A pool robot's debris basket has two windows in each of its two side walls, and each needs a filter panel. The basket's frame will be moulded over the panel's edges, so the panel lies flat on the mould's core, flush with the frame's inner face, and must be held all round.

Measured from the wall's centreline and the windows' mid-height, each window starts 5.5 mm out. Its far edge is 55 mm out at the bottom and 60 mm at the top, and it is 85 mm high. The second window is the mirror image, so the two panels share an 11 mm bar.

Hold back everything from 0.2 mm up. With the mesh clogged, the pump may pull 0.1 bar across it. The basket is hosed out after each run. Chlorinated water; 120,000 panels a year.

A clogged panel is the load case: 0.01 N/mm² on about 4,400 mm² is 44 N, shared by some 270 mm of edge, or 0.16 N/mm square to the wall. The fabric carries it by bulging, so it pulls harder along its own plane: over the mean width of 52 mm, with a bulge of 3 mm, 0.01 × 52² / (8 × 3) = 1.1 N/mm. A woven polyester fabric with 150 micron openings and threads of about 0.15 mm breaks at some 20 N/mm, so it carries that and stops the 0.2 mm particles with some margin.

The panel laps the frame by 2.5 mm on every side, so the plastic flows into the weave and grips it all round. That makes it 90 mm high, from 3 mm out to 57.5 mm at the bottom and 62.5 mm at the top. On the shared bar two neighbours stay 6 mm apart, which leaves the bar its full thickness between them.

At 0.3 mm thick it lies flat against the mould. The outline has four straight edges and no holes, so it is die-cut from the roll. Turned over, the same panel fits the mirrored window, and one die serves all four places.

The model, in build123d:

```python
"""Short mesh."""

from build123d import *

UP = (0, 0, 1)
DRAFT = 0.6
WINDOW_Z = (112, 197)
MESH_T = 0.3
MESH_LAP = 2.5
MULLION = 5.5
PANEL_HALVES = (81, 81, 60, 60)
PANEL_H = WINDOW_Z[1] - WINDOW_Z[0]


def at_z(z):
    return Plane.XY.offset(z)


def outline(plane, *corners):
    """A polygon; a corner (u, v, r) is rounded."""
    face = Face(Wire.make_polygon([c[:2] for c in corners]))
    for u, v, *radius in corners:
        if radius and radius[0]:
            face = face.fillet_2d(radius[0], [face.vertices().sort_by_distance((u, v))[0]])
    return plane * face


def pad(sketch, way, depth, draft=DRAFT, mode=Mode.ADD):
    """Extrudes a sketch, narrowing by the draft."""
    return extrude(sketch, depth, dir=way, taper=draft, mode=mode)


def mesh_corners(half, side=1):
    inner, v = MULLION - MESH_LAP, PANEL_H / 2 + MESH_LAP
    return [(side * u, w) for u, w in ((inner, -v), (half - 5 + MESH_LAP, -v), (half + MESH_LAP, v), (inner, v))]


def mesh_panel(*corners):
    # Woven 150 micron polyester, moulded into its window; drawn without its pores
    with BuildPart() as panel:
        pad(outline(at_z(0), *corners), UP, MESH_T, 0)
    return panel.part


half = PANEL_HALVES[2]

result = mesh_panel(*mesh_corners(half))
```
